Between the skins of a drone's left wing lies a core in two halves; this is the upper one, from the chord plane to the top skin, and 150 are needed a year. The wing runs from 88 to 928 mm from the aircraft's centre, its chord falls from 213 to 149 mm, and 6 mm at the root and 4 mm at the tip belong to end ribs. A 12 mm carbon spar on the chord plane crosses the root 60 mm behind the front edge and is swept 20.5°; a 6 mm one, 160 mm long, crosses 64 mm further aft. The skins are 0.35 mm plastic that must stay smooth at about 320 Pa and grows 2.3 mm more than the carbon in the sun. The two halves hand the wing's 48 N of lift to the main spar, and a servo needs a 36 × 47 mm window ahead of the elevon. The elevon is 460 mm long and 38 mm deep and starts 462 mm out; the window starts 23 mm ahead of its hinge and, along the hinge, 36 mm from its inner end.

The skin needs support at close intervals, not everywhere. I rout the half from rigid polyurethane board as a lattice of 3 mm webs and 4 mm ribs, with cells no wider than about 30 mm. A solid core would add weight without helping the skin.

The spars lie in half-round grooves with 0.2 mm of play on the diameter and no glue, so skin and foam can grow along the carbon. The main groove runs on to the tip, past the spar's end.

The wing hands most of its load to the spar at the second rib, 215 mm out. There the rib widens from 4 mm to a 20 mm saddle, which spreads the pressure over five times as much foam.

Inboard of the elevon the core ends 20 mm ahead of the trailing edge, where the wing gets too thin for foam. From there to the tip it ends 1 mm ahead of the elevon's hinge, and so 41 mm ahead of the trailing edge. Inside corners have a 4.2 mm radius for the cutter.

CAD program (CadQuery, mm):

```python
"""Left wing upper core, built as the right wing's and mirrored at the end.

x runs from the aircraft's centre along the right wing, y forward from its nose, z up from the chord plane.
A station is a distance behind the nose; the wing's front edge crosses the root at station 175.
"""

import math
import cadquery as cq

BOND = 0.075  # each half shell ends this far from the parting plane
ROOT_GAP = 0.1  # the skins of pod and wing each end this far from the root
WING_GLUE = 0.19
BEAD = 0.3  # further room for thickened glue
ROOT_X, TIP_X = 88, 928
ROOT_LE, ROOT_CHORD = 175, 213
LE_SWEEP, TE_SWEEP = 21.5, 17.6
SKIN = 0.35
FOIL = (0.069, 0.23, 0.076, 0.68)  # a reflexed section's upper face: height, its place, slope of the flat tail, its start, in chords
SPAR_AT = 235
SPAR_Z = 0
SPAR_SWEEP = 20.5
SPAR_D = 12
SPAR_INNER_X = 22
REAR_SPAR_AT, REAR_SPAR_D, REAR_SPAR_X, REAR_SPAR_LONG = 299, 6, 68, 160
CORE_WEB, CORE_RIB, CORE_TAIL, CORE_CORNER = 3, 4, 20, 4.2  # the core ends so far from the trailing edge
CORE_RIBS = (96, 215, 330, 440, 484, 570, 690, 805, 922)
INNER_WEBS, SERVO_WEBS, OUTER_WEBS = (0.035, 0.14, 0.235, 0.335, 0.425, 0.52, 0.63, 0.73, 0.84), (0.035, 0.21, 0.335), (0.035, 0.21, 0.36, 0.53, 0.71)  # in chords; so close that the skins stay smooth to 3 g
CORE_WEBS = (*[INNER_WEBS] * 3, OUTER_WEBS, SERVO_WEBS, *[OUTER_WEBS] * 3)  # from rib to rib
SADDLE_AT, SADDLE = (CORE_RIBS[1], INNER_WEBS[2]), 20  # behind this web, the rib that hands the wing's lift to the main spar widens to a saddle
WING_ROOT_RIB = 6
TIP_RIB = 4
ELEVON_X = 462
ELEVON_LONG = 460
ELEVON_CHORD = 38
ELEVON_GAP = 0.3
HORN_AT = 40
PLAY = 0.2


def tan(angle):
    return math.tan(math.radians(angle))


def sin(angle):
    return math.sin(math.radians(angle))


def cos(angle):
    return math.cos(math.radians(angle))


def leading(x):
    return ROOT_LE + (x - ROOT_X) * tan(LE_SWEEP)


def chord(x):
    return ROOT_CHORD - (x - ROOT_X) * (tan(LE_SWEEP) - tan(TE_SWEEP))


def foil(share):
    """Height of the upper face at that share of the chord, in chords."""
    high, crest, slope, flat = FOIL
    if share >= flat:
        return slope * (1 - share)
    if share <= crest:
        return high * (1.5 * math.sqrt(share / crest) - 0.5 * (share / crest) ** 1.5)
    t = (share - crest) / (flat - crest)
    return (1 + 2 * t) * (1 - t) ** 2 * high + t * t * (3 - 2 * t) * slope * (1 - flat) - t * t * (t - 1) * (flat - crest) * slope


def foil_point(length, share, wall=0.0):
    """Distance behind the leading edge and height of a point that lies by wall under the upper face."""
    along, rise = 1e-4, foil(share + 1e-4) - foil(share)
    run = math.hypot(along, rise)
    return length * share + wall * rise / run, length * foil(share) - (wall * along / run if share else 0)


def wing_half(x0, x1, wall=0.0):
    """The upper half of the right wing, or the room in it; it reaches a little past the parting plane."""
    wires, (_, _, slope, flat) = [], FOIL
    level = -(3 + wall)
    parameters = [-0.6 / foil_point(chord(x0), flat / 196)[1], *range(15)]
    for x in (x0, x1):
        points = [(-leading(x) - s, z) for s, z in (foil_point(chord(x), flat * (k / 14) ** 2, wall) for k in range(15))]
        start = (points[0][0] + 0.02, points[0][1] - 0.6)
        end = (points[-1][0] - (points[-1][1] + 0.6) / slope, -0.6)
        wires.append(
            cq.Workplane("YZ", origin=(x, 0, 0))
            .spline([start, *points], parameters=parameters)
            .lineTo(*end)
            .lineTo(end[0], level)
            .lineTo(start[0], level)
            .close()
            .val()
        )
    return cq.Workplane(obj=cq.Solid.makeLoft(wires, True))


def spot(x, station, z):
    return cq.Vector(x, -station, z)


def rod(start, way, diameter, length):
    return cq.Solid.makeCylinder(diameter / 2, length, start, way)


SPAR_WAY = cq.Vector(cos(SPAR_SWEEP), -sin(SPAR_SWEEP), 0)
HINGE_WAY, HINGE_ACROSS = cq.Vector(cos(TE_SWEEP), -sin(TE_SWEEP), 0), cq.Vector(sin(TE_SWEEP), cos(TE_SWEEP), 0)


def on_spar(root_station, x):
    """A point of a line that runs beside the main spar and crosses the root at that station."""
    return spot(x, root_station + (x - ROOT_X) * tan(SPAR_SWEEP), SPAR_Z)


def hinge_station(x):
    return leading(x) + chord(x) - ELEVON_CHORD / cos(TE_SWEEP)


def on_hinge(along, ahead=0.0):
    return spot(ELEVON_X, hinge_station(ELEVON_X), 0) + HINGE_WAY * along + HINGE_ACROSS * ahead


CORE_X = (ROOT_X + WING_ROOT_RIB + ROOT_GAP, TIP_X - TIP_RIB - ROOT_GAP)
CORE_WINDOW = ((-4, 32), (23, 70))  # for the servo


def along_hinge(along, ahead):
    return cq.Plane(on_hinge(along, ahead), HINGE_WAY, (0, 0, 1))


def core_blank():
    """The core's outline from above, with room ahead of its nose. It stops short of the trailing edge and of the elevon."""
    outline = [(x, -leading(x) + 5) for x in CORE_X[::-1]] + [(x, -leading(x) - chord(x) + CORE_TAIL) for x in CORE_X]
    elevon = (
        cq.Workplane(along_hinge(-2 * ELEVON_GAP - SKIN - BEAD - CORE_CORNER, ELEVON_GAP + SKIN + BEAD))
        .center(ELEVON_LONG, -ELEVON_CHORD)
        .box(2 * ELEVON_LONG, 2 * ELEVON_CHORD, 50)
        .edges("|Z")
        .fillet(CORE_CORNER)
    )
    return cq.Workplane("XY", origin=(0, 0, BOND)).polyline(outline).close().extrude(20).cut(elevon)


def core_slots():
    """The slots between the webs."""
    slots = cq.Workplane("XY")
    for inner, outer, webs in zip(CORE_RIBS, CORE_RIBS[1:], CORE_WEBS):
        for front, rear in zip(webs, webs[1:]):
            ends = [rib + way * (SADDLE if (rib, front) == SADDLE_AT else CORE_RIB) / 2 for rib, way in ((inner, 1), (outer, -1))]
            corners = [
                (x, -leading(x) - share * chord(x) + way * CORE_WEB / 2 / cos(SPAR_SWEEP))
                for share, way in ((rear, 1), (front, -1))
                for x in ends[::way]
            ]
            slots.add(cq.Workplane("XY").polyline(corners).close().extrude(20).edges("|Z").fillet(CORE_CORNER))
    return slots


def core_window():
    """The window for the servo."""
    (x0, x1), (y0, y1) = CORE_WINDOW
    return (
        cq.Workplane(along_hinge(HORN_AT + (x0 + x1) / 2, (y0 + y1) / 2))
        .box(x1 - x0, y1 - y0, 40)
        .edges("|Z")
        .fillet(CORE_CORNER)
    )


def make_wing_core():
    """The right wing's upper half. The spars lie unbonded in its grooves, so that core and skins grow with the heat and the carbon doesn't hold them."""
    return (
        core_blank()
        .intersect(wing_half(ROOT_X - 5, TIP_X + 5, SKIN + WING_GLUE))
        .cut(core_slots())
        .cut(core_window())
        .cut(rod(on_spar(SPAR_AT, SPAR_INNER_X), SPAR_WAY, SPAR_D + PLAY, TIP_X + 100))
        .cut(rod(on_spar(REAR_SPAR_AT, REAR_SPAR_X), SPAR_WAY, REAR_SPAR_D + PLAY, REAR_SPAR_LONG + CORE_RIB))
    )


part = make_wing_core()

result = part.mirror("YZ")
```
